Each end of a ball screw runs in a block on a slotted profile; the same block must serve both ends, on left-hand and right-hand drives. That makes 960 a year. The screw's axis lies 35 mm above the profile, over one 8.2 mm slot; a second slot for M6 nuts runs 30 mm to the side. At the motor end two bearings, 28 mm outside and 8 mm wide, sit with a 0.1 mm shim between a 1.2 mm bore circlip and a cover with M4 screws on a 27 mm square. At the far end one such bearing floats. Thrust peaks at 680 N. Above 53 mm a carriage passes 22 mm from the axis, on the second slot's side.

I mill it from 6061-T6, since the bore has to sit accurately above the foot. The body is 38 mm wide, which keeps 3 mm from the passing carriage, and 26 mm long.

The screw blocks access to the slot beneath it. So a 7.8 mm tongue lies in that slot and aligns the block, while a 14 mm thick lug reaches over the second slot for two M6 bolts, 13 mm apart. Thrust of 680 N at 35 mm height tips the block with 24 N m and loads the worse bolt with about 1.1 kN.

The 28 mm bore goes straight through. It has a circlip groove near each face and M4 threads in both faces, so the block can be turned round for the other hand. Bore, grooves and one set of threads are cut in one set-up. The bearing seat is masked when the block is anodised.

The model, in build123d:

```python
"""Bearing block. Holds two bearings between a circlip and a cover at a screw's motor end, or one that floats at its far end. Both faces are alike, for left and right."""

from build123d import *

CELL = 30
CORE = 6.8
CLEAR = {3: 3.4, 4: 4.5, 5: 5.5, 6: 6.6, 8: 9}  # clearance holes
PITCH = {3: 0.5, 4: 0.7, 5: 0.8, 6: 1, 8: 1.25}
TAP_DRILL, RUN_OUT = {3: 2.5, 4: 3.3, 5: 4.2, 6: 5, 8: CORE}, 2  # the drill goes so many pitches deeper than the tap
AXIS_H, GUIDE_X = 35, CELL
BEARING_D = 28
BEARING_W = 8
BLOCK_L, BLOCK_W, BLOCK_H, BLOCK_LUG, BLOCK_REACH, BLOCK_BOLTS, BLOCK_EDGE = 26, 38, 55, 14, 38, 13, 6
COVER_HOLES = 27
COVER_THREAD = 9
SHIM_T = 0.1
TONGUE_W, TONGUE_H = 7.8, 1.5  # lies in the slot under the screw


def grid(width, height):
    """The corners of a centred hole pattern."""
    return [(a * width / 2, b * height / 2) for a in (-1, 1) for b in (-1, 1)]


def frame(origin, z=(0, 0, 1), x=None):
    """A place with its z, and if it matters its x, along the given directions."""
    return Plane(origin, x_dir=x or ((0, 1, 0) if abs(Vector(z).X) > 0.9 else (1, 0, 0)), z_dir=z).location


BORE_CLIP_T = 1.2  # ring thickness


def blind_thread(m, depth):
    Hole(m / 2, depth)
    Hole(TAP_DRILL[m] / 2, depth + RUN_OUT * PITCH[m])


def rounded_outline(corners):
    with BuildSketch() as outline:
        Polygon(*[c[:2] for c in corners], align=None)
        for c in corners:
            if len(c) > 2:
                fillet(outline.vertices().sort_by_distance((*c[:2], 0))[0], c[2])
    return outline.sketch


BLOCK_OUTLINE = [(-BLOCK_W / 2, 0), (-TONGUE_W / 2, 0), (-TONGUE_W / 2, -TONGUE_H), (TONGUE_W / 2, -TONGUE_H), (TONGUE_W / 2, 0), (BLOCK_REACH, 0), (BLOCK_REACH, BLOCK_LUG),
                 (BLOCK_W / 2, BLOCK_LUG, 5.5), (BLOCK_W / 2, BLOCK_H, BLOCK_EDGE), (-BLOCK_W / 2, BLOCK_H, BLOCK_EDGE)]
CLIP_GROOVE, CLIP_SLOT, LEAD_IN = 29.4, 1.3, 0.5  # DIN 472 28 x 1.2
CLIP_SEAT = BEARING_W + SHIM_T  # the circlip's face under load, from the block's middle
CLIP_Y = CLIP_SEAT + BORE_CLIP_T - CLIP_SLOT  # the grooves' inner flanks

with BuildPart() as block:
    extrude(Plane.XZ * rounded_outline(BLOCK_OUTLINE), amount=BLOCK_L / 2, both=True)
    with BuildSketch(Plane.XY.offset(AXIS_H)):
        half = [(BEARING_D / 2, CLIP_Y), (CLIP_GROOVE / 2, CLIP_Y), (CLIP_GROOVE / 2, CLIP_Y + CLIP_SLOT), (BEARING_D / 2, CLIP_Y + CLIP_SLOT),
                (BEARING_D / 2, BLOCK_L / 2 - LEAD_IN), (BEARING_D / 2 + LEAD_IN, BLOCK_L / 2), (0, BLOCK_L / 2)]
        Polygon(*half, *[(x, -y) for x, y in half[::-1]], align=None)
    revolve(axis=Axis((0, 0, AXIS_H), (0, 1, 0)), mode=Mode.SUBTRACT)
    with Locations(*[(GUIDE_X, s * BLOCK_BOLTS / 2, BLOCK_LUG) for s in (-1, 1)]):
        Hole(CLEAR[6] / 2, BLOCK_LUG)
    with Locations(*[frame((0, s * BLOCK_L / 2, AXIS_H), (0, s, 0)) for s in (-1, 1)]):
        with Locations(*grid(COVER_HOLES, COVER_HOLES)):
            blind_thread(4, COVER_THREAD)

result = block.part
```
